A small navigation scanner of 270 g sits on a shelf at each end of a driverless carrier. This part joins the shelf to the end wall, which is flat steel plate with its top edge 738 mm above the floor. The shelf is 110 mm wide and 10 mm thick, with its underside at 640 mm, and reaches 150 mm out from the wall. A 5 mm gusset stands at each side of it, from 640 to 685 mm up. The scanner's cable enters the wall through a 20 mm hole at 670 mm, on the shelf's centreline. Knocks from passing people are the main load; twelve are needed a year.

The scanner weighs next to nothing, so the plate's work is to spread a knock on the shelf over the wall, and to give the welds room.

It is a flat plate of S235, laser-cut, 130 × 200 × 10 mm. Shelf and gussets together are 120 mm wide, which leaves 5 mm at each side for a weld outside the gussets. The plate reaches from 520 to 720 mm above the floor. Most of it lies under the shelf, where a downward knock presses it on the wall, and its top stays 18 mm below the wall's edge.

A 20 mm hole, 50 mm above the plate's middle, meets the one in the wall, so the cable goes straight in behind the scanner. The corners are rounded to 8 mm, since people pass close by.

CAD program (build123d, mm):

```python
"""Lidar back."""

from functools import cache
from build123d import *

LIDAR_DROP = 20
LIDAR_BACK = (130, 200)
LIDAR_T = 10
CABLE_HOLE_D = 20


def cut_circles(spots, d):
    with Locations(*spots):
        Circle(d / 2, mode=Mode.SUBTRACT)


@cache
def make_lidar_back():
    with BuildPart() as back:
        with BuildSketch():
            RectangleRounded(*LIDAR_BACK, 8)
            cut_circles([(0, LIDAR_T + CABLE_HOLE_D + LIDAR_DROP)], CABLE_HOLE_D)
        extrude(amount=LIDAR_T)
    return back.part


result = make_lidar_back()
```
